This is a side member of a crane trolley's welded frame. Measure from the middle of its length.

- Two 40 mm square cross tubes are welded to its inner side at ±120 mm.
- Wheel carriages sit on top at ±196 mm. Each is clamped by four M8 screws on 90 x 50 mm, which pass either side of the member and leave 42 mm between them.
- A sensor bracket is screwed to the outer side with M5 at 274 and 292 mm, at mid-height.
- A 4 mm wire rope enters through the underside at 283 mm and leaves by the open end next to it.

The worst load is 4.2 kN at one cross tube. It comes when the trolley runs into its buffers: 1 kN on the tool head, up to 1.78 m below, puts 3.7 kN on each end of the two cross tubes, and the weight adds 0.5 kN. The ends must stay within ±320 mm and remain open. Indoors, six a year.

Square tube, 40 x 40 mm, fits the 42 mm between the clamp screws and matches the cross tubes for welding. Strength hardly matters: 4.2 kN acting 76 mm from the carriage's centre is at most 319 N m, or 49 MPa, and S235 yields at 235 MPa.

The wall is 5 mm for another reason. The sensor bracket's M5 screws go straight into it and find six threads, so no nuts are needed inside a closed tube.

I saw it to 600 mm from S235, which leaves 8 mm beyond the last screw. The rope gets an 8 mm hole in the lower wall only. Hands meet the open ends, so their edges are broken by 0.3 mm. It is painted with the finished frame.

The model, in OpenSCAD:

```openscad
// Near beam. It runs along z from one end, so its middle is at z = 300; its outer side faces +y and its underside -x.

$fn = 96;

BEAM = 40;
BEAM_WALL = 5;
BEAM_L = 600;
SENSOR_SCREWS = [274, 292];
SLING_X = 283;
EDGE_BREAK = 0.3;  // on cut edges that a hand meets: small pieces are tumbled, large ones in aluminium chamfered on the mill, in steel brushed by hand
eps = 0.01;

// A plate or block with rounded corners, standing on z = 0; its sides lean out by lead towards the top.
module block(size, radius, lead = 0) {
    hull()
        for (x = [-1, 1], y = [-1, 1])
            translate([x * (size[0] / 2 - radius), y * (size[1] / 2 - radius), 0])
                cylinder(r1 = radius, r2 = radius + lead, h = size[2]);
}

// A hole that goes in against z.
module drill(d, depth) {
    translate([0, 0, -depth - eps])
        cylinder(d = d, h = depth + 2 * eps);
}

// The bore of a square tube, with the edges at both ends broken.
module bore(size, radius, length) {
    flare = EDGE_BREAK + eps;
    translate([0, 0, -eps])
        block([size, size, length + 2 * eps], radius);
    for (end = [0, 1])
        translate([0, 0, end * length])
            mirror([0, 0, end])
                translate([0, 0, -eps])
                    block([size + 2 * flare, size + 2 * flare, flare + eps],
                          radius + flare, -flare - eps);
}

// Square tube along z with broken edges at its ends.
module box_tube(size, wall, length) {
    difference() {
        hull() {
            translate([0, 0, EDGE_BREAK])
                block([size, size, length - 2 * EDGE_BREAK], 1.5 * wall);
            block([size - 2 * EDGE_BREAK, size - 2 * EDGE_BREAK, length],
                  1.5 * wall - EDGE_BREAK);
        }
        bore(size - 2 * wall, 0.5 * wall, length);
    }
}

// Square tube along z with M5 holes [x, z] in its +y wall, and a hole for a rope in its -x wall.
module frame_tube(size, wall, length, holes, rope_z) {
    difference() {
        box_tube(size, wall, length);
        for (hole = holes)
            translate([hole[0], size / 2, hole[1]])
                rotate([-90, 0, 0])
                    drill(5, wall);
        translate([-size / 2, 0, rope_z])
            rotate([0, -90, 0])
                drill(8, wall);
    }
}

frame_tube(BEAM, BEAM_WALL, BEAM_L,
           [for (x = SENSOR_SCREWS) [0, BEAM_L / 2 + x]],
           BEAM_L / 2 + SLING_X);
```
